Here is the rotor shaft of a 400 W servo motor. Stations run from the motor's mounting face, positive toward the rear.

- Output end: 14 mm, reaching to −30, gripped by a slit hub that must slide on.
- Front ball bearing: 15 mm bore, from −1.5 to 9.5, fitted from the front. It locates the shaft.
- Rotor core with an end cup at each side: 16 mm bore, from 16.5 to 61.5, pressed on from the rear.
- Rear ball bearing: 10 mm bore, from 62.5 to 70.5.
- Encoder hub: 8 mm bore, from 76.5, with an inner shoulder that rests on the shaft's end at 80.5. An M3 screw reaches 5 mm into the shaft.

The peak torque is 4.5 N m and the top speed 6,000 rpm. The motor is closed and dry inside. 2,000 a year.

The order of fitting gives the steps. From the rear the shaft grows from 8 to 10, 14 and 16 mm, so core and rear bearing each pass over everything smaller. A 19 mm collar in the middle stops the core on one side and the front bearing on the other.

C45 is strong enough: 4.5 N m in the 14 mm end gives 8.4 MPa. It is turned from bar, and the journals and output end are ground.

The output end is 13.98 mm, up to 0.011 over, so it slides into the hub, and a short cone leads up to the 15 mm journal. The journals are ground 0 to 0.008 mm over size in front and 0 to 0.006 behind, a light press for each inner ring. The core's seat stands 0.04 mm over its bore.

The rear end has an M3 thread 7 mm deep, so the encoder's screw can't bottom.

The model, in OpenSCAD:

```openscad
// Motor shaft.

$fn = 96;

EPS = 0.01;
EDGE = 0.5;
// taken off, or added to, a shaft's diameter
SLIDE = 0.02;
PRESS = 0.04;
PITCH = [[2, 0.4], [2.5, 0.45], [3, 0.5], [4, 0.7], [5, 0.8]];
// standard shaft of a 400 W servo motor
MOTOR_SHAFT = 14;
MOTOR_SHAFT_L = 30;
STACK_AT = 19;
LAMINATION = 0.5;
LAMINATIONS = 80;
STACK = LAMINATION * LAMINATIONS;
CORE_BORE = 16;
RETAINER_T = 2.5;
FRONT_BEARING = [15, 35, 11];  // 6202
FRONT_BEARING_AT = -1.5;
REAR_BEARING = [10, 26, 8];  // 6000
REAR_BEARING_AT = 62.5;
SHAFT_COLLAR = 19;
REAR_SHOULDER = 14;
STUB_D = 8;
STUB_END = 80.5;
STUB_THREAD = 7;

// [radius, z] points of a closed list of corners, each [diameter, z] or [diameter, z, chamfer].
function half_section(corners) =
    let (n = len(corners), plain = [for (c = corners) [c[0] / 2, c[1]]])
    [for (k = [0 : n - 1])
        let (p = plain[k], beside = [plain[(k + n - 1) % n], plain[(k + 1) % n]])
        each len(corners[k]) > 2
            ? [for (q = beside) p + (q - p) / norm(q - p) * corners[k][2]]
            : [p]];

// A round piece, revolved about z.
module turned(corners) {
    rotate_extrude()
        polygon(half_section(corners));
}

// Length of a 140 degree drill point.
function point_of(diameter) = diameter / 2 * tan(20);

function drill_depth(size, thread) = thread + 2 * lookup(size, PITCH);

// A blind tapped hole from z = 0 down.
module tapped(size, thread) {
    core = size - lookup(size, PITCH);
    depth = drill_depth(size, thread);
    turned([[0, EPS], [size, EPS], [size, -thread], [core, -thread],
            [core, -depth], [0, -depth - point_of(core)]]);
}

FRONT_CLIP_AT = FRONT_BEARING_AT + FRONT_BEARING[2];
CORE_FROM = STACK_AT - RETAINER_T;
CORE_TO = STACK_AT + STACK + RETAINER_T + EDGE;
REAR_BEARING_TO = REAR_BEARING_AT + REAR_BEARING[2] + EDGE;
MOTOR_SHAFT_TURNED = [
    [0, -MOTOR_SHAFT_L],
    [MOTOR_SHAFT - SLIDE, -MOTOR_SHAFT_L, EDGE],
    [MOTOR_SHAFT - SLIDE, FRONT_BEARING_AT - 1],
    [FRONT_BEARING[0], FRONT_BEARING_AT],
    [FRONT_BEARING[0], FRONT_CLIP_AT],
    [SHAFT_COLLAR, FRONT_CLIP_AT, 0.3],
    [SHAFT_COLLAR, CORE_FROM, 0.3],
    [CORE_BORE + PRESS, CORE_FROM],
    [CORE_BORE + PRESS, CORE_TO, EDGE],
    [REAR_SHOULDER, CORE_TO],
    [REAR_SHOULDER, REAR_BEARING_AT],
    [REAR_BEARING[0], REAR_BEARING_AT],
    [REAR_BEARING[0], REAR_BEARING_TO, EDGE],
    [STUB_D - SLIDE, REAR_BEARING_TO],
    [STUB_D - SLIDE, STUB_END, EDGE],
    [0, STUB_END]
];

// the seat of the rotor core is knurled, and drawn plain
module shaft() {
    difference() {
        turned(MOTOR_SHAFT_TURNED);
        translate([0, 0, STUB_END])
            tapped(3, STUB_THREAD);
    }
}

shaft();
```
